The work table of a welding positioner hangs below its turning axis, and this part links its driven end to the table's upright. Measure along the axis from the outer face of the head plate. That plate has two vertical arms, each 34 mm wide and 104 mm apart, which end 40 mm above the axis. The upright is a bar 76 mm wide and 25 mm thick, standing from 132 to 157 mm; its top is 15 mm above the axis. Both are welded to this part. The far end of the table runs in a self-aligning bearing 1.68 m away. Allow 1,000 N at mid-length, and 1,030 N m of twist if the table jams. 300 are made a year.

The gap between the upright's top and the top of the head plate is 25 mm, and a flat bar of that thickness fills it. I cut it from 25 mm S235 plate, 172 mm wide and 157 mm long, so that it ends flush with the upright's far face.

A jam twists the bar with 3 × 1,030,000 / (172 × 25²), about 30 MPa, so the section is ample. The joint to the head plate decides more. A stock bar 130 mm wide would bridge the 104 mm opening and meet each arm over only 13 × 25 mm. With one end held and the other free to tilt, 1,000 N at mid-length bends this joint with 3 × 1,000 × 1.68 / 16 = 315 N m. Without counting the fillets, that would be about 115 MPa. It would hold statically if the weld went right through, but the stress reverses as the table turns, a range of 230 MPa. A full-penetration weld stands a range of about 71 MPa for two million turns, and its life falls with the cube of the range: 2,000,000 × (71 / 230)³ is only about 60,000 turns. Then the table could drop.

So the bar has the full width of the head plate, 172 mm. It meets each arm over 34 × 25 mm, the stress falls to about 45 MPa, and the life rises to about a million turns. That takes a full-penetration weld, so the bar's end there is bevelled at 45° above and below, 11.5 mm deep, which leaves a 2 mm nose. The root is ground out before the second side is welded. The weld's fatigue life is still to be tested.

The head plate's arms bend with the same 315 N m just below the bar. At 20 mm thick they would see 6 × 315,000 / (68 × 20²), about 70 MPa. That is a range of up to 140 MPa, and perhaps only 260,000 turns. I have asked the plate's designer for 25 mm, which brings the arms to about 45 MPa too. The table then sits 5 mm further out and the plate's screws are 5 mm longer, but this bar stays the same.

The bar needs no holes. It is tumbled before welding.

The model, in CadQuery:

```python
"""Short head shelf.

The origin is the bar's middle, 78.5 mm from the head plate's outer face and 27.5 mm above the turning axis; x runs away from the plate and z up.
"""

import cadquery as cq

RECESS = 3  # depth of the cup in the faceplate's back
SOLE = 20
HUB_WEB = 4
FACEPLATE_LENGTH = 20
FACEPLATE_BACK = HUB_WEB - RECESS
FACEPLATE_FACE = FACEPLATE_BACK + FACEPLATE_LENGTH
SHELF_UNDER, SHELF_TOP = 15, 40
BEAM_FROM = FACEPLATE_FACE + SOLE
FLAT_ENDS = (173, 1578)
HEAD_PLATE_WIDTH = 172  # so that it meets the whole of both arms
WELD_BEVEL = 11.5  # above and below, for a full-penetration weld to the head plate; it leaves a nose of 2

length = FLAT_ENDS[0] + 25 - BEAM_FROM

result = (
    cq.Workplane("XY")
    .box(length, HEAD_PLATE_WIDTH, SHELF_TOP - SHELF_UNDER)
    .faces("<X")
    .edges("|Y")
    .chamfer(WELD_BEVEL)
)
```
